This is one half of a hollow arm for a walking tin figure. The arm is split front from back, and the same two halves must serve both arms: 40,000 a year. Measure x from the body's middle, z from the shoulder axis and y from the seam.

The other half has a plain rim, 0.22 thick, on the same outline. At the shoulder the arm's end wall stands at x 41. Behind it lies a steel plate at x 42.4 to 43.2, with two lugs 3 wide toward each half at z ±3.8. Its boss comes through the wall as a 45-degree cone, 13 across at x 40.2.

At the wrist, x 58.2, z −48.3, square to an axis leaning 9 degrees outward, a rubber hand needs an oval hole, 12 by 14, the longer way across the seam. Where the winding key passes, at z −22, stay within 10.5 of the seam.

The arm may be pulled with 5 N. It arrives printed, and heat would spoil it.

Printed tinplate, 0.22 mm thick, is blanked and drawn. With no heat allowed, the seam has to be mechanical.

This half steps out at its edge into a lap 1.6 mm wide, which covers the other half's rim with 0.08 mm of play. The lap locates the two halves and hides the joint. Four tabs, 3 mm wide, hook inward from it through slots in the other half: one at the shoulder, one halfway down the inner side and two just above the cuff.

The arm is about 10 mm in radius at the key's height, inside the 10.5 mm allowed. It widens to about 12 mm at the shoulder and 11 mm at the cuff.

The shoulder plate's lugs stand in slots of 0.9 by 3.1 mm, so a pull goes into the steel plate through the wall's edges. The boss hole is 15.2 mm, 0.1 mm clear of the cone where it passes the wall. The seam halves the boss hole and the wrist hole, so plate and hand are simply enclosed. Turned round, the half fits the other arm.

The model, in FreeCAD:

```python
"""Arm lap half."""

import math

import FreeCAD as App
import Part
from FreeCAD import Vector

TIN = 0.22
LAP = 1.6
LAP_GAP = 0.08
TAB_W, TAB_AT, TAB_DEEP, TAB_R = 3, 2.9, 1.6, 0.25  # a tab's width, its hook's place from the seam, depth and bend radius
LUG_W = 3
WRIST, WRIST_TILT = (58.2, -48.3), 9
ARM_X = 41  # the arm's end wall, at the shoulder
ARM = [(ARM_X, 0, 10.8, 90), (41.5, 0, 11.9, 90), (43, 0, 12.4, 90), (46.9, -1, 12.3, 75), (50.6, -4.4, 11.9, 57), (52.8, -10.5, 10.9, 37), (53.7, -18, 10, 18), (54.6, -25.7, 9.8, 10),
       (55.9, -34, 10, 9), (56.9, -40.3, 9.9, 9), (57.3, -42.6, 11, 9), (57.7, -45.4, 11.2, 9), (58.1, -47.4, 10.3, 9), (*WRIST, 8.6, WRIST_TILT)]
SHOULDER_PLATE_X = 42.4
SHOULDER_LUGS = 7.6
BOSS_D, BOSS_H = 13, 2.2  # its bright boss, which stands through the wall
ARM_TABS = [(45, 12.2), (44.2, -21), (46.2, -36), (66.3, -36)]
CUFF_HOLE = (6, 7)  # half axes: oval, so that the glove can't turn
STEEL = 0.8  # the shoulder plate's thickness
PLAY = 0.1

Y = Vector(0, 1, 0)


def polar(radius, degrees, centre=(0, 0)):
    return centre[0] + radius * math.cos(math.radians(degrees)), centre[1] + radius * math.sin(math.radians(degrees))


def through(rows, count):
    """Rows at even steps, on curves that pass through the given ones and never overshoot them."""
    steps = [math.dist(a, b) for a, b in zip(rows, rows[1:])]
    rates = [[(v - u) / h for u, v in zip(a, b)] for a, b, h in zip(rows, rows[1:], steps)]
    slopes = [rates[0], *([2 * p * q / (p + q) if p * q > 0 else 0 for p, q in zip(a, b)] for a, b in zip(rates, rates[1:])), rates[-1]]
    out = []
    for i in range(count):
        s, k = i * sum(steps) / (count - 1), 0
        while k < len(steps) - 1 and s > steps[k]:
            s, k = s - steps[k], k + 1
        t, h = s / steps[k], steps[k]
        out.append([(1 + 2 * t) * (1 - t) ** 2 * a + t * (1 - t) ** 2 * h * p + t * t * (3 - 2 * t) * b + t * t * (t - 1) * h * q for a, b, p, q in zip(rows[k], rows[k + 1], slopes[k], slopes[k + 1])])
    return out


def ribs(rows, count, grow):
    """Sections from rows (x0, z0, x1, z1, crown): the two points on the seam, and the height between them."""
    rows, out = [(Vector(r[0], 0, r[1]), Vector(r[2], 0, r[3]), r[4]) for r in through(rows, count)], []
    for k, (a, b, crown) in enumerate(rows):
        (a0, b0, crown0), (a1, b1, crown1) = rows[max(k - 1, 0)], rows[min(k + 1, count - 1)]
        across, run = (b - a).normalize(), (a1 + b1 - a0 - b0) * 0.5
        along = (run - across * run.dot(across)).normalize()
        slopes = [math.atan2(-(a1 - a0).dot(across), (a1 - a0).dot(along)), math.atan2((b1 - b0).dot(across), (b1 - b0).dot(along)), math.atan2(crown1 - crown0, run.dot(along))]
        shift = {0: -grow, count - 1: grow}.get(k, -grow * math.sin((slopes[0] + slopes[1]) / 2))
        wide = [(grow + shift * math.sin(s)) / math.cos(s) for s in slopes]
        out.append((a + along * shift - across * wide[0], b + along * shift + across * wide[1], crown + wide[2]))
    return out


def half_form(rows, count, grow):
    wires, turns = [], [math.pi * k / 10 for k in range(11)]
    stretch = 3 / (2 + math.cos(turns[1]))  # the poles stand this much further out than the curve's points
    for a, b, crown in ribs(rows, count, grow):
        middle, side = (a + b) * 0.5, (a - b) * 0.5
        lead = Y * (-crown * turns[1] / 3)
        inner = [middle + (side * math.cos(t) - Y * (crown * math.sin(t))) * stretch for t in turns[1:-1]]
        curve = Part.BSplineCurve()
        curve.buildFromPolesMultsKnots([a, a + lead, *inner, b + lead, b], [4] + [1] * 9 + [4], turns, False, 3)
        wires.append(Part.Wire([curve.toShape()]))
    skin = Part.makeLoft(wires, False, False, False, 8).Faces[0]
    *sides, first, last = sorted(skin.Edges, key=lambda e: -e.CenterOfMass.y)
    chords = [Part.makeLine(e.Vertexes[0].Point, e.Vertexes[-1].Point) for e in (first, last)]
    outlines = [[first, chords[0]], [last, chords[1]], [sides[0], chords[0], sides[1], chords[1]]]
    shell = Part.makeCompound([skin] + [Part.Face(Part.Wire(edges)) for edges in outlines])
    shell.sewShape()
    return Part.Solid(shell.Shells[0])


def arm_form(grow):
    return half_form([(*polar(-r, tilt, (x, z)), *polar(r, tilt, (x, z)), r) for x, z, r, tilt in ARM], 56, grow)


def seam(form):
    return max(form.Faces, key=lambda f: f.CenterOfMass.y)


def band(grow, reach):
    """The lap that steps out over the other half's rim: its outside (grow 0) or inside (grow -TIN)."""
    start = -TIN - grow
    face = seam(arm_form(round(LAP_GAP + TIN + grow, 3)))
    return face.translated(Y * start).extrude(Y * (reach - start))


def lap_places(form, spots):
    """For each spot a point on the seam, the way out along x or z, as the slot's punch goes, and the seam's way through it."""
    face, places = seam(form), []
    for x, z in spots:
        spot = Vector(x, 0, z)
        vertex = Part.Vertex(spot)
        edge = min(face.Edges, key=lambda e: e.distToShape(vertex)[0])
        point = edge.distToShape(vertex)[1][0][0]
        normal = edge.tangentAt(edge.Curve.parameter(point)).cross(Y)
        if face.distToShape(Part.Vertex(point + normal * 0.5))[0] < 1e-3:
            normal = normal * -1
        out = max((Vector(1, 0, 0), Vector(-1, 0, 0), Vector(0, 0, 1), Vector(0, 0, -1)), key=normal.dot)
        square, run = out.cross(Y), normal.cross(Y)
        run = run * (1 / run.dot(square))
        places.append((point + run * (spot - point).dot(square), out, run))
    return places


def lap_tabs(places):
    """Tabs on the lap, hooked into slots of the other half."""
    middle, bend = LAP_GAP + TIN / 2 - 0.02, TAB_R + TIN / 2
    centre = (middle - bend, TAB_AT - bend)
    inner, outer = TAB_R, TAB_R + TIN
    tabs = []
    for origin, out, run in places:
        def at(x, y):
            return origin - run * (TAB_W / 2) + out * x + Y * y

        p = [at(centre[0] + outer, LAP), at(centre[0] + outer, centre[1]),
             at(centre[0], centre[1] + outer), at(-TAB_DEEP, centre[1] + outer),
             at(-TAB_DEEP, centre[1] + inner), at(centre[0], centre[1] + inner),
             at(centre[0] + inner, centre[1]), at(centre[0] + inner, LAP)]
        section = Part.Wire([
            Part.makeLine(p[0], p[1]),
            Part.Arc(p[1], at(*polar(outer, 45, centre)), p[2]).toShape(),
            Part.makeLine(p[2], p[3]),
            Part.makeLine(p[3], p[4]),
            Part.makeLine(p[4], p[5]),
            Part.Arc(p[5], at(*polar(inner, 45, centre)), p[6]).toShape(),
            Part.makeLine(p[6], p[7]),
            Part.makeLine(p[7], p[0]),
        ])
        tabs.append(Part.Face(section).extrude(run * TAB_W))
    return tabs


def over_half(form):
    outside = form.fuse(band(0, LAP)).removeSplitter()
    inside = arm_form(-TIN).fuse(band(-TIN, LAP + 1))
    return outside.cut(inside).removeSplitter()


BOSS_X = SHOULDER_PLATE_X - BOSS_H
BOSS_HOLE = BOSS_D + 2 * (ARM_X + TIN + PLAY - BOSS_X)
SHOULDER_SLOT = (STEEL + PLAY, LUG_W + PLAY)
SHOULDER_SLOTS = [(SHOULDER_PLATE_X + STEEL / 2, side * SHOULDER_LUGS / 2) for side in (1, -1)]


def arm_trim():
    """The hole for the shoulder plate's boss, the slots for its lugs, and the cuff's hole."""
    boss = Part.makeCylinder(BOSS_HOLE / 2, 1 + TIN + 0.02, Vector(ARM_X - 1, 0, 0), Vector(1, 0, 0))
    boss.rotate(Vector(0, 0, 0), Vector(1, 0, 0), -90)  # keeps the cylinder's seam line clear of the wall
    width, length = SHOULDER_SLOT
    slots = [Part.makeBox(width, 30, length, Vector(x - width / 2, -15, z - length / 2)) for x, z in SHOULDER_SLOTS]
    tilt = math.radians(WRIST_TILT)
    across, normal = Vector(math.cos(tilt), 0, math.sin(tilt)), Vector(-math.sin(tilt), 0, math.cos(tilt))
    centre = Vector(WRIST[0], 0, WRIST[1]) - normal
    oval = Part.Ellipse(centre + Y * CUFF_HOLE[1], centre + across * CUFF_HOLE[0], centre)
    cuff = Part.Face(Part.Wire([oval.toShape()])).extrude(normal * 2)
    return [boss, *slots, cuff]


form = arm_form(0)
half = over_half(form)
half = half.cut(arm_trim()).removeSplitter()
half = half.fuse(lap_tabs(lap_places(form, ARM_TABS))).removeSplitter()

result = half
Part.show(result)
```
